- Seats a motor's speed controller on the side of a drone's sloping arm, so that it can't slide or turn.
- Datum: controller's centre line in the arm's middle plane; z up the arm, y away from that plane, x across.
- Arm: 16 mm thick, sides at y = ±8. A window goes right through it, 22 mm along z and 10 wide with round ends, centred at z = 6. A second saddle enters from the far side.
- Controller: 30 mm wide, z -19 to 21, inner face at y = 15, held by foam tape. A cable tie at z = 2 pulls the stack together.
- Room: the body's deck reaches up to z = -9 near x = -15 on one side of the arm, and near x = 15 on the other.
- Controller surface up to 80 °C; vibration.
- 480 a year.

The tie supplies the clamping, so the saddle only has to fill a gap and key into the arm. ASA keeps its shape at 80 °C, and filament printing suits a small block without a tool.

The block is 7 mm thick, from the arm's side to the controller's face. It is 26 mm wide, a little less than the controller. It ends level with the controller at z = 21 but starts at z = -6, because the deck is in the way lower down.

A peg of 21.5 x 9.5 mm enters the window with 0.25 mm of play all round. Being long, it stops turning as well as sliding. It is 4 mm deep, so two opposite pegs leave 8 mm between them in the 16 mm arm. Its tip is chamfered 0.6 mm to find the window.

The saddle prints peg up, with the flat tape face on the bed and no supports.

CAD program (FreeCAD, mm):

```python
"""Controller saddle. Keyed in the arm's window"""

import FreeCAD as App
import Part
from FreeCAD import Vector

BEAM_W = 16
PEG_AT, PEG_L, PEG_W, SADDLE_FROM = 6, 22, 10, -6  # the arm's window: middle, length and width; then the block's lower end
ESC_W = 30
ESC_TO = 21
ESC_IN = 15

saddle = Part.makeBox(ESC_W - 4, ESC_IN - BEAM_W / 2, ESC_TO - SADDLE_FROM,
                      Vector(-(ESC_W - 4) / 2, BEAM_W / 2, SADDLE_FROM))
corners = [e for e in saddle.Edges if abs(e.CenterOfMass.y - (BEAM_W / 2 + ESC_IN) / 2) < 0.01]
saddle = saddle.makeFillet(2, corners)

y = BEAM_W / 2
r = (PEG_W - 0.5) / 2
low = PEG_AT - (PEG_L - 0.5) / 2 + r
high = PEG_AT + (PEG_L - 0.5) / 2 - r
slot = Part.Wire([
    Part.LineSegment(Vector(r, y, low), Vector(r, y, high)).toShape(),
    Part.Arc(Vector(r, y, high), Vector(0, y, high + r), Vector(-r, y, high)).toShape(),
    Part.LineSegment(Vector(-r, y, high), Vector(-r, y, low)).toShape(),
    Part.Arc(Vector(-r, y, low), Vector(0, y, low - r), Vector(r, y, low)).toShape(),
])
peg = Part.Face(slot).extrude(Vector(0, -4, 0))
peg = peg.makeChamfer(0.6, [e for e in peg.Edges if abs(e.CenterOfMass.y - (y - 4)) < 0.01])

result = saddle.fuse(peg).removeSplitter()
Part.show(result)
```
